Each joint of a delta robot's forearms has two balls side by side. This bar carries the pair.
- It is bonded into a 16 mm through-bore in a boss 36 wide. The balls must end up central to the boss without a jig.
- The balls' centres are 90 apart. Each stud has an M8 thread, 14 long, and a 14 mm collar whose seat is 18 from the ball's centre.
- The rods swing 42° to the side, close past the bar's ends.
- Each ball pushes across the bar with up to 1.2 kN; the pair pushes along it with up to 1.2 kN.
- Washed daily.
- 1200 a year, counting elbows and wrists.

Ball spacing and stud length fix the bar at 90 − 2 × 18 = 54 long. It is turned from 7075 bar, which saves moving mass and still bears the load. Bending stress is highest at the ends, where the bar is 14 across round an M8 thread: 1190 N × 18 mm over 241 mm³ is 89 MPa.

The shank is 15.9, which leaves an even 0.05 of adhesive all round. Over 36 mm of boss the bond has 1800 mm², so 1.2 kN along the bar is about 0.7 MPa.

A collar, 19 across and 2 thick, stops against one face of the boss and centres the balls. Both ends taper to the stud's 14 mm collar, out of the way of the swinging rods. A 6.8 hole runs right through, which saves weight, and is tapped 17 deep from each end.

The model, in FreeCAD:

```python
"""Crossbar."""

import FreeCAD as App
import Part
from FreeCAD import Vector

BALL_SPACING = 90
BOND = 0.1
TIP_HALF_WIDTH = 18
STUD_COLLAR = 14
STUD_REACH = 18
STUD_THREAD = 8
CROSSBAR_DIAMETER, CROSSBAR_HALF, CROSSBAR_THREAD_DEPTH = 16, BALL_SPACING / 2 - STUD_REACH, 17
CROSSBAR_COLLAR = 19  # it stops against the boss, and so centres the pair of balls
CROSSBAR = (
    [(STUD_COLLAR, -CROSSBAR_HALF), (CROSSBAR_DIAMETER - BOND, 4 - CROSSBAR_HALF), (CROSSBAR_DIAMETER - BOND, TIP_HALF_WIDTH), (CROSSBAR_COLLAR, TIP_HALF_WIDTH), (CROSSBAR_COLLAR, TIP_HALF_WIDTH + 2),
     (STUD_COLLAR, CROSSBAR_HALF)],
    [(6.8, -CROSSBAR_HALF), (6.8, CROSSBAR_HALF)],
)


def half_section(outside, inside):
    """Half the section of a turned piece, in the XZ plane."""
    loop = [Vector(d / 2, 0, z) for d, z in outside + inside[::-1]]
    return Part.Face(Part.makePolygon(loop + loop[:1]))


bar = half_section(*CROSSBAR).revolve(Vector(0, 0, 0), Vector(0, 0, 1), 360)
for side in (-1, 1):
    bar = bar.cut(Part.makeCylinder(STUD_THREAD / 2, CROSSBAR_THREAD_DEPTH, Vector(0, 0, side * CROSSBAR_HALF), Vector(0, 0, -side)))

result = bar.removeSplitter()
Part.show(result)
```
